We need the foot of a vibratory feeder drive, 1,500 a year. It bolts to a steel stand and carries everything else on two leaf-spring packs.

Datum: centre of the stand's hole pattern, at the stand's surface; x to the rear, z up. Four M6 screws come up from below at x ±75, y ±30. The packs are 36 mm wide and lean 13° to the rear going up. Both bear inward, the front one at x -69.0, z 8.2 and the rear one at x 60.5, z 8.8. Each is held by two M5 screws, 19 mm apart across, entering 8 mm. Pack and screw heads reach 13 mm outward, and the clamped ends are 14 mm tall. An earth lug takes an M4 screw on top at x 0, y 0.

The packs pass on about 250 N, reversing 100 times a second. Moving parts start at z 24. Dry factory air.

The stand's holes lie at ±75 mm, outside both spring seats, so the plate has to reach past the packs. That makes it an H: a 170 x 75 mm plate with a 41 mm wide notch at each end, leaving 2.5 mm beside the 36 mm packs. The notch floors are the seats, leaning 13°.

I mill it from mild steel flat bar. At 1,500 a year a casting would need a pattern and still have its seats milled. The seats are cut with the work tilted and stay bare when the rest is painted, so that the packs clamp on metal. The threads and a 10 mm circle round the M4 hole are masked from the paint too, because the earth lug must sit on bare steel.

A thickness of 15 mm gives the M6 screws full thread right through, backs the 14 mm clamped ends to within 1 mm and stays 9 mm below the moving parts. The M5 seat threads are 10.5 mm deep for 8 mm of screw. An M4 hole in the middle takes the earth lug, and there is a spare M6 in one side.

The part in build123d (millimetres):

```python
"""Base. Here x starts at its front end, so the brief's datum is at x = 85, y = 0, z = 0."""

from math import cos, radians, sin
from build123d import *

M4, M5, M6 = (4, 3.3), (5, 4.2), (6, 5)  # ISO 261: diameter, tap drill
RUN_OUT, MOUTH = 2.5, 0.3  # drilled beyond a thread; countersunk beyond it
TAP = 10.5
EDGE = 0.5
FRONT, REAR = ENDS = SIDES = (-1, 1)
LEAN = 13
LEAF_X, LEAF_Z = {FRONT: 14.5, REAR: 147}, 8.5  # the main leaf's inner face, at its bottom row of screws
ROWS = (0, 27, 79)  # rows of screws, up along the leaf; the first holds it to the base
LEAF_PITCH = 19
CLAMP_T = 1.5
BASE_L, BASE_W, BASE_H, BASE_R, NOTCH_W = 170, 75, 15, 1, 41
FOOT_PITCH = (150, 60)  # M6 to the stand
SPARE_X = 129  # spare M6 in the near side
BASE_EARTH_X = 85
EARTH_TAP = 8.5
THROW = radians(LEAN)
SWING = (cos(THROW), 0, -sin(THROW))
UP = (Align.CENTER, Align.CENTER, Align.MIN)
DOWN = (Align.CENTER, Align.CENTER, Align.MAX)


def seat(end, row=0):
    """A spring seat, one spacer behind the leaf: y runs up the leaf, z points away from the drive."""
    origin = (LEAF_X[end] + ROWS[row] * sin(THROW), 0, LEAF_Z + ROWS[row] * cos(THROW))
    return Plane(origin, x_dir=(0, end, 0), z_dir=Vector(SWING) * end).offset(-CLAMP_T)


def seat_holes(row, ends=ENDS):
    return [seat(end, row).location * Pos(s * LEAF_PITCH / 2, 0) for end in ends for s in SIDES]


FOOT_HOLES = [Pos(BASE_L / 2, 0, BASE_H) * at for at in GridLocations(*FOOT_PITCH, 2, 2)]
SPARE_HOLE = Location((SPARE_X, -BASE_W / 2, BASE_H / 2), (90, 0, 0))
BASE_EARTH = Location((BASE_EARTH_X, 0, BASE_H), 90)


def tapped(thread, depth):
    """The room of a tapped hole, from z = 0 down."""
    with BuildPart() as hole:
        Cylinder(thread[0] / 2, depth, align=DOWN)
        Cylinder(thread[1] / 2, depth + RUN_OUT, align=DOWN)
        Cone(thread[0] / 2, thread[0] / 2 + MOUTH, MOUTH, align=DOWN)
    return hole.part


foot_hole, spare_hole, seat_hole = tapped(M6, BASE_H), tapped(M6, TAP), tapped(M5, TAP)
earth_hole = tapped(M4, EARTH_TAP)
with BuildPart() as base:
    with BuildSketch(), Locations((BASE_L / 2, 0)):
        RectangleRounded(BASE_L, BASE_W, BASE_R)
    extrude(amount=BASE_H)
    chamfer(base.edges().filter_by(Plane.XY), EDGE)
    with Locations(*[seat(end) for end in ENDS]):
        Box(NOTCH_W, BASE_W, BASE_W, align=UP, mode=Mode.SUBTRACT)
    with Locations(*FOOT_HOLES):
        add(foot_hole, mode=Mode.SUBTRACT)
    with Locations(*seat_holes(0)):
        add(seat_hole, mode=Mode.SUBTRACT)
    with Locations(SPARE_HOLE):
        add(spare_hole, mode=Mode.SUBTRACT)
    with Locations(BASE_EARTH):
        add(earth_hole, mode=Mode.SUBTRACT)

result = base.part
```
